Two oiled roller chains run on the outer face of an upright aluminium plate, at the end of a solar cleaning robot. They need a removable cover that keeps dust and rain out for years in full sun. Positions (x, height) in mm count from the middle of the plate and the top of the module frames, depths from the plate's outer face.

The moving parts fill circles of radius 30 at (±205, 50), and of radius 24 at (±119, 98), (-164, 95), (-72, 101), (35, 103) and (0, 50). The deepest screw head stands 37 out. The plate offers M4 threads at (0, 124), (±207, 96) and (±95, 43). A foam gasket 3 thick and 5 wide is glued to the plate along the cover's rim and should be squeezed by a third. Roller brackets below reach up to height 11. We build 300 a year.

The cover is a deep closed shell with inner posts, which suits injection moulding. I choose ASA because it withstands sunlight without paint. The wall is 3 mm and the sides have 1 degree of draft.

The outline is 492 mm wide, starts at height 14, above the brackets, and slopes at the top corners to follow the sprockets. The inside is 46 mm deep, which leaves 9 mm over the deepest screw head.

Five hollow posts stand directly on the plate, while the rim stops 2 mm short of it. Tightening the screws therefore squeezes the 3 mm foam to 2 mm and no further, whoever does it. The screws sit at the bottom of 8 mm wells on a 3 mm floor, so they can be short. Rain gets into the wells, so each screw needs a bonded sealing washer, 7 mm across, under its head.

The outer posts are 414 mm apart, and a moulding that long varies with its shrinkage. The holes are therefore 4.8 mm for M4 screws. The front edge is rounded by 4 mm outside and 1 mm inside, which keeps the wall even.

The model, in CadQuery:

```python
"""Upper case.

x and y are the brief's x and height; z counts from the plate's inner face, 8 behind the outer face from which the brief counts depths.
"""

import math
import cadquery as cq

PLATE_T = 8
CASE_FRONT, CASE_LOW, CASE_EDGE = 57, 14, 4
CASE_WALL = 3
CASE_DRAFT = 1
GASKET_GAP = 2
CASE_RIM = PLATE_T + GASKET_GAP
POST_D, WELL_D = 12, 8
POST_FLOOR = 3
ROOT_R = 1
POST_HOLE = 4.8  # ISO 273 coarse for M4, since a moulding's length scatters with its shrinkage
UPPER_CASE = [(246, CASE_LOW, 14), (246, 100, 22), (130, 140, 30)]
UPPER_POSTS = [(0, 124), (-207, 96), (207, 96), (-95, 43), (95, 43)]


def outline(half):
    """A closed outline through the corners (x, y, radius) of a right half and their mirror images."""
    points = [(x, y) for x, y, _ in half] + [(-x, y) for x, y, _ in reversed(half)]
    sketch = cq.Sketch().polygon(points + points[:1])
    for x, y, radius in half:
        pair = cq.selectors.BoxSelector((-x - 1, y - 1, -1), (x + 1, y + 1, 1))
        sketch = sketch.reset().vertices(pair).fillet(radius)
    return sketch.reset().wires().val()


def spread(length):
    return length * math.tan(math.radians(CASE_DRAFT))


def cones(diameter, height, start):
    """A cone at each post, widening towards the front by the cases' draft."""
    cone = cq.Solid.makeCone(diameter / 2, diameter / 2 + spread(height), height)
    return (
        cq.Workplane("XY", origin=(0, 0, start))
        .pushPoints(UPPER_POSTS)
        .eachpoint(lambda loc: cone.moved(loc), True)
    )


shape, post, well = outline(UPPER_CASE), CASE_FRONT - CASE_WALL - PLATE_T, CASE_FRONT - PLATE_T - POST_FLOOR

room = (
    cq.Workplane("XY")
    .add(shape)
    .toPending()
    .offset2D(-CASE_WALL)
    .extrude(CASE_FRONT - CASE_WALL - CASE_RIM, taper=CASE_DRAFT)
    .faces(">Z")
    .edges()
    .fillet(CASE_EDGE - CASE_WALL)
    .translate((0, 0, CASE_RIM))
)
case = (
    cq.Workplane("XY")
    .add(shape)
    .toPending()
    .extrude(CASE_FRONT - CASE_RIM, taper=CASE_DRAFT)
    .faces(">Z")
    .edges()
    .fillet(CASE_EDGE)
    .translate((0, 0, CASE_RIM))
    .cut(room)
)

holes = (
    cq.Workplane("XY", origin=(0, 0, PLATE_T))
    .pushPoints(UPPER_POSTS)
    .circle(POST_HOLE / 2)
    .extrude(POST_FLOOR)
)
case = (
    case.union(cones(POST_D, post, PLATE_T))
    .cut(holes)
    .cut(cones(WELL_D, well, PLATE_T + POST_FLOOR))
)

front = max(
    case.faces("|Z").filter(lambda f: abs(f.Center().z - (CASE_FRONT - CASE_WALL)) < 0.01).vals(),
    key=lambda f: f.Area(),
)
roots = [edge for wire in front.innerWires() for edge in wire.Edges()]
result = case.newObject(roots).fillet(ROOT_R)
```
